In a robot's wrist, a bearing sleeve carries a bevel gear whose mesh is set by how deep the sleeve sits. This spacer goes under the sleeve's shoulder. Everything is centred on the sleeve's axis.

- Sleeve: spigot 39.96 mm; shoulder 59.98 mm with a 0.8 mm chamfer at its edge.
- It seats on a flat aluminium face round a 40 mm bore that has a 0.8 mm lead-in.
- Four M4 screws on a 50 mm circle pass through the shoulder and clamp the joint.
- The sleeve goes in with the spacer already on its spigot, through a bearing of 60 mm bore and then a rubber lip seal for a 60 mm shaft, whose lip faces the incoming sleeve.
- The gap to fill is measured at each assembly and lies between 0.3 and 0.6 mm.
- Once home, the spacer lies beyond that seal, with grease inside it and dust and water outside; neither may pass the joint. No movement once clamped.
- 150 a year.

The thickness has to be chosen for each wrist, so the part is a flat ring laser-cut from thin DC01 sheet. The fitter picks from stock sheets between 0.3 and 0.61 mm; the nominal is 0.46 mm. Rolled sheet is even enough to use without grinding.

The outside is 58.4 mm. That is the flat part of the shoulder inside its chamfer, so the whole face is supported. It also leaves 0.8 mm all round when sleeve and shim pass through the 60 mm bearing. The seal's free lip is narrower than its shaft and may brush the ring, so every edge is deburred after cutting and the lip is greased. A burr would also add to the thickness that the fitter has chosen.

The bore is 40.5 mm, an easy slip over the spigot that still keeps the ring centred. Four 4.5 mm holes let the screws through. They leave about 2 mm of metal outside and 2.5 mm inside, which is enough because the ring is only squeezed.

Bare steel on aluminium would let grease creep out past the spigot and water creep in. So both faces of the ring get a thin film of flange sealant as it is fitted. Under the screws the film fills only the roughness of the faces and leaves the chosen thickness as it is.

The part in FreeCAD (millimetres):

```python
"""Sleeve shim."""

import math
import FreeCAD as App
import Part
from FreeCAD import Vector

SHIM = 0.46  # picked from sheet of 0.3 to 0.61 to set the mesh of a pair of mitres
LEAD, BREAK = 0.8, 0.5  # lead-in chamfers: of seats, of hubs
CLEARANCE = {4: 4.5, 5: 5.5, 6: 6.6, 8: 9, 10: 11, 12: 13.5, 14: 15.5, 16: 17.5, 20: 22}


def polar(radius, angle):
    return radius * math.cos(math.radians(angle)), radius * math.sin(math.radians(angle))


def circle_of(count, diameter, start=0):
    return [polar(diameter / 2, start + 360 * k / count) for k in range(count)]


def barrel(diameter, start, end, spot=(0, 0)):
    return Part.makeCylinder(diameter / 2, end - start, Vector(*spot, start))


BEARING_6812 = (60, 78, 10)
BODY_SIDE = 38
SLEEVE_SPIGOT = 40
SLEEVE_SCREWS = circle_of(4, 50, 45)
SCREW_SIZE = 4

face = BODY_SIDE
sheet = barrel(BEARING_6812[0] - 2 * LEAD, face, face + SHIM)
sheet = sheet.cut(barrel(SLEEVE_SPIGOT + BREAK, face - 1, face + SHIM + 1))

# The clearance holes, in the piece under the heads.
for spot in SLEEVE_SCREWS:
    sheet = sheet.cut(barrel(CLEARANCE[SCREW_SIZE], face - 1, face + SHIM + 1, spot))

result = sheet
Part.show(result)
```
